White back for the first segment of a robot's thumb. It hides the bone and gives the segment its rounded look; the gripping side stays open. It is fitted once and stays on.

Datum: the knuckle pin, measured along the thumb.
- The bone is a bar 11 mm square with 2 mm corner radii, centred on the pin, and ends 28.4 mm out.
- The knuckle is round, with a radius of 8.5 mm.
- The next joint's pin is 36 mm out. The next segment's fork turns round it, 14 mm wide and 7 mm in radius, and curls toward the palm.
- The thumb is 15 mm wide.
- Light knocks, and wiping with a damp cloth.

Two hands make 40 a year.

At 40 a year a mould for so small a cover does not pay, so it is printed in PA12 and painted. Its shape is a channel that slips over the bone from behind and is bonded there.

The sides are 1.9 mm thick, which brings the cover to the thumb's 15 mm width with 0.1 mm of play on each side of the bone. The back is 2.9 mm thick, so that its edges can be rounded by 4.5 mm and still leave a wall.

It starts 9.5 mm from the knuckle pin, 1 mm clear of the round knuckle, and ends 32 mm out, 4 mm short of the next pin. There the fork needs room. The sides are cut back to 26.5 mm, and further toward the palm, while the back reaches on over the fork as a thin lip.

Two shallow 2 mm dimples mark the back.

The model, in build123d:

```python
"""Thumb first cover. The knuckle pin lies on the y axis; the thumb runs out toward -z, and its back faces +x."""

import math
from types import SimpleNamespace as Sizes
from build123d import *

FINGER_W, KNUCKLE_R, BONE_W = 15, 8.5, 11
THUMB = Sizes(name="Thumb", first=36, second=None, end=11)
JOINT_R, FORK_LONG, COVER_GAP = 7, 9.5, 4  # the next joint's radius, and how far from its pin the sides and the back end
X, Y, Z = Vector(1, 0, 0), Vector(0, 1, 0), Vector(0, 0, 1)
CUT = Mode.SUBTRACT


def outline(*corners):
    """A polygon of corners (u, v) or (u, v, radius)."""
    points, runs = [Vector(c[0], c[1]) for c in corners], []
    for k, (c, p) in enumerate(zip(corners, points)):
        if len(c) < 3:
            runs.append((p,))
            continue
        a, b = (points[k - 1] - p).normalized(), (points[(k + 1) % len(points)] - p).normalized()
        half = math.acos(a.dot(b)) / 2
        runs.append((p + a * (c[2] / math.tan(half)), p + (a + b).normalized() * (c[2] / math.sin(half) - c[2]), p + b * (c[2] / math.tan(half))))
    return closed(runs, lambda run: Edge.make_three_point_arc(*run))


def closed(runs, curve):
    edges = []
    for run, following in zip(runs, runs[1:] + runs[:1]):
        if len(run) > 1:
            edges.append(curve(run))
        if (run[-1] - following[0]).length > 1e-6:
            edges.append(Edge.make_line(run[-1], following[0]))
    return Face(Wire(edges))


def facing(face, way):
    return face if face.normal_at().dot(way) > 0 else -face


def front(y, face):
    """A sketch of (x, z) at y, which extrudes toward +y."""
    return facing(Plane.XZ.offset(-y) * face, Y)


def top(z, face):
    """A sketch of (x, y) at z, which extrudes toward +z."""
    return facing(Plane.XY.offset(z) * face, Z)


def rod(at, along, d, long):
    return Solid.make_cylinder(d / 2, long, Plane(at, z_dir=along))


f = THUMB
start = KNUCKLE_R + 1
end = f.first - COVER_GAP
joints = (f.first,)

half, inner, back = FINGER_W / 2, BONE_W / 2 + 0.1, JOINT_R + 1.4
with BuildPart() as cover:
    extrude(top(-end, outline((-4, -half), (back, -half, 4.5), (back, half, 4.5), (-4, half))), end - start)
    extrude(top(-end, outline((-5, -inner), (BONE_W / 2, -inner, 2), (BONE_W / 2, inner, 2), (-5, inner))), end - start, mode=CUT)
    for z in joints:
        way = 1 if z else -1
        extrude(front(-half, outline((-5, -z), (6.6, -z), (6.6, way * 4 - z), (4.3, way * FORK_LONG - z), (0, way * FORK_LONG - z), (-5, way * (12 if z else FORK_LONG) - z))), FINGER_W, mode=CUT)
    add([rod((back, 0, z), -X, 2, 0.6) for z in (-start - 4, 4 - end)], mode=CUT)

result = cover.part
```
